This slider joins a dispensing head to its vertical guide and screw. Measure from the screw's axis.

- Guide: two blocks, mounting faces 9 mm behind the axis, centres 35 mm apart, tapped M3 on 20 × 15 mm.
- Ball nut: 14 mm body, 12 long; flange 27 mm with 18 mm flats and four M3 holes on a 21 mm circle.
- Carrier: 52 mm wide, with a 36 mm pocket round the guide. Its side walls end 1 mm behind the axis. A strip, 52 mm wide, covers it from 10.5 to 12 mm in front.
- Travel: 105 mm between stops 164 mm apart.
- Head plate: back face 26 mm in front. With the head up, a key reaches it only within 35 mm below the upper stop.
- Home switch: face 8 mm behind the axis, 28 to 36 mm to the left or right, from 10 mm below the upper stop upward. It must sense the slider when the head is up.

The head weighs 3.5 kg loaded, its nozzles 77 mm in front and up to 63 mm to one side. A jam can bring 1,100 N. We need 200 yearly.

Travel leaves 164 − 105 = 59 mm for the slider. I make it 57 mm tall, with a rubber buffer standing 1 mm proud at each end. It is milled from 6061-T6 and anodised.

The cover strip blocks the direct way forward. So a 34 mm core runs in the pocket, wings 9 mm thick pass out between walls and strip, and ears reach forward round the strip to the head plate. Overall width is 72 mm, with 1 mm between ears and strip. The ears also reach 7 mm behind the axis, so that one passes 1 mm in front of the home switch.

The nut sits in a 14.4 mm bore. Its 0.4 mm of play is to let it find the screw's line before its four M3 screws are tightened. With its flange at the full 18 mm, it can't move toward the guide: the upper block stands 8 mm above the slider, and the flange's rear flat, 18 / 2 = 9 mm behind the axis, already touches the block's face. It needs 0.2 mm there, so I order the nut with that flat ground back 0.5 mm, to 8.5 mm from the axis. That leaves 0.3 mm to spare. In a jam on the way up the four screws carry 1,100 / 4 = 275 N each; on the way down the nut's flange bears on the slider.

The head's weight tips the slider with at most 35 N × 77 mm = 2.7 N m, or 77 N on each block. A nozzle jammed at full thrust would raise that to 1,100 N × 77 / 35 = 2.4 kN. The outermost, 63 mm to one side, would add 1,100 N × 63 / 35 = 2.0 kN sideways, which makes 3.1 kN on each block. Six M3 screws hold the blocks, and that case is to be tested.

Four M4 threads for the head plate lie 13 and 29 mm below the upper stop, where the key reaches. Two dowels locate the plate.

The part in FreeCAD (millimetres):

```python
"""Z slider. Its wings pass out under the cover strip, and its ears carry the head plate.

The screw's axis is at x = 0, y = 108, and the front is toward -y. The head is up, with the upper stop at z = 394.
"""

import math
import FreeCAD as App
import Part
from FreeCAD import Vector

FRONT = Vector(0, -1, 0)
UP = Vector(0, 0, 1)
DOWN = Vector(0, 0, -1)


def both(half, middle=0):
    return middle - half, middle + half


def grid(x, y, z):
    """Every point that these coordinates give; each is one value or several."""
    xs, ys, zs = (c if isinstance(c, (tuple, list)) else (c,) for c in (x, y, z))
    return [Vector(a, b, c) for a in xs for b in ys for c in zs]


def circle_of(radius, angles, z=0):
    return [Vector(radius * math.cos(math.radians(a)), radius * math.sin(math.radians(a)), z) for a in angles]


PITCH = {2: 0.4, 3: 0.5, 4: 0.7, 5: 0.8, 6: 1, 10: 1}
CLEARANCE = {2: 2.4, 3: 3.4, 4: 4.5, 5: 5.5}
COUNTERBORE = {3: 6.5, 4: 8, 5: 10}
LEAD_IN = 0.5
DOWEL_TIGHT = -0.02
Z_BUFFER_D, Z_BUFFER_L, RUBBER_SQUEEZE = 6, 10, 0.5
BLOCK_H = {9: 10, 12: 13, 15: 16}
BLOCK_ACROSS = {9: 15, 12: 20, 15: 25}
BLOCK_ALONG = {9: 16, 12: 15, 15: 20}
BLOCK_SCREW_SINK = {"X": 3, "Y": 3.5, "Z": 5, "Lift": 4.5}  # each leaves the screws 0.5 short of the threads' end
NUT_D = {12: 24, 8: 14}
NUT_L = {12: 21, 8: 12}
NUT_FLOAT = 0.4  # the nut's rear flat is ground back 0.5, so that the guide's upper block leaves it this play
NUT_HOLES = {12: circle_of(16, (30, 150, 210, 330)), 8: circle_of(10.5, (30, 150, 210, 330))}
TRAVEL, OVERTRAVEL = (300, 200, 100), (72, 40, 5)
Z_STROKE = TRAVEL[2] + OVERTRAVEL[2]
MOUNT_BASE = {42: 22, 57: 45}
Z_BODY_Y = (97.5, 136)
Z_FLOOR_T = 6
Z_FLOOR_Y = Z_BODY_Y[1] - Z_FLOOR_T
Z_POCKET_W, Z_WALL_Y, Z_WINDOW = 36, 109, (230, 394)
Z_BLOCKS = (349, 384)
Z_AXIS_Y = Z_FLOOR_Y - MOUNT_BASE[42]
SLIDER_W, SLIDER_EAR, SLIDER_Y = 72, 9, (99, Z_FLOOR_Y - BLOCK_H[12])
SLIDER_BUFFER, Z_BUFFER_PROUD = (22, 103.5), 1
SLIDER_Z = (Z_WINDOW[0] + Z_BUFFER_PROUD + Z_STROKE, Z_WINDOW[1] - Z_BUFFER_PROUD)
SLIDER_BLOCK_SCREWS = grid(both(BLOCK_ACROSS[12] / 2), SLIDER_Y[0], (*both(BLOCK_ALONG[12] / 2, Z_BLOCKS[0]), Z_BLOCKS[1] - BLOCK_ALONG[12] / 2))
PLATE_Y = (74, 82)
PLATE_SCREWS, PLATE_DOWELS = (grid(both((SLIDER_W - SLIDER_EAR) / 2), PLATE_Y[1], z) for z in ((365, 381), 349))  # the screws lie where a key reaches them


def prism(span, corners):
    """A polygon drawn in x and y and extruded over span in z."""
    points = [Vector(x, y, span[0]) for x, y in corners]
    outline = Part.makePolygon(points + points[:1])
    return Part.Face(outline).extrude(Vector(0, 0, span[1] - span[0]))


def hole(part, points, way, d, depth, mouth=0):
    """Holes sunk from a face that looks along way."""
    for p in points:
        part = part.cut(Part.makeCylinder(d / 2, depth, p, -way))
        if mouth:
            part = part.cut(Part.makeCone(mouth / 2, d / 2, (mouth - d) / 2, p, -way))
    return part


def seat(part, points, way, d, depth):
    return hole(part, points, way, d, depth, d + 2 * LEAD_IN)


def tapped(part, points, way, m, depth):
    """A blind thread, drilled two pitches deeper."""
    part = hole(part, points, way, m, depth)
    return hole(part, points, way, m - PITCH[m], depth + 2 * PITCH[m])


def counterbored(part, points, way, m, depth, sink):
    part = hole(part, points, way, CLEARANCE[m], depth)
    return hole(part, points, way, COUNTERBORE[m], sink)


(front, back), ear = SLIDER_Y, SLIDER_W / 2 - SLIDER_EAR
core, wing = Z_POCKET_W / 2 - 1, Z_WALL_Y - 1
half = [(core, back), (core, wing), (ear, wing), (ear, back - 2), (SLIDER_W / 2, back - 2), (SLIDER_W / 2, PLATE_Y[1]), (ear, PLATE_Y[1]), (ear, front)]
part = prism(SLIDER_Z, half + [(-x, y) for x, y in half[::-1]])
top = Vector(0, Z_AXIS_Y, SLIDER_Z[1])
part = seat(part, [top], UP, NUT_D[8] + NUT_FLOAT, NUT_L[8] + 1)
part = hole(part, [top], UP, 10, SLIDER_Z[1] - SLIDER_Z[0])
part = tapped(part, [top + p for p in NUT_HOLES[8]], UP, 3, 7.5)
part = counterbored(part, SLIDER_BLOCK_SCREWS, FRONT, 3, back - front, BLOCK_SCREW_SINK["Z"])
part = tapped(part, PLATE_SCREWS, FRONT, 4, 10)
part = seat(part, PLATE_DOWELS, FRONT, 4 + DOWEL_TIGHT, 7)
for z, way in zip(SLIDER_Z, (DOWN, UP)):
    part = hole(part, [Vector(*SLIDER_BUFFER, z)], way, Z_BUFFER_D - RUBBER_SQUEEZE, Z_BUFFER_L - Z_BUFFER_PROUD)

result = part.removeSplitter()
Part.show(result)
```
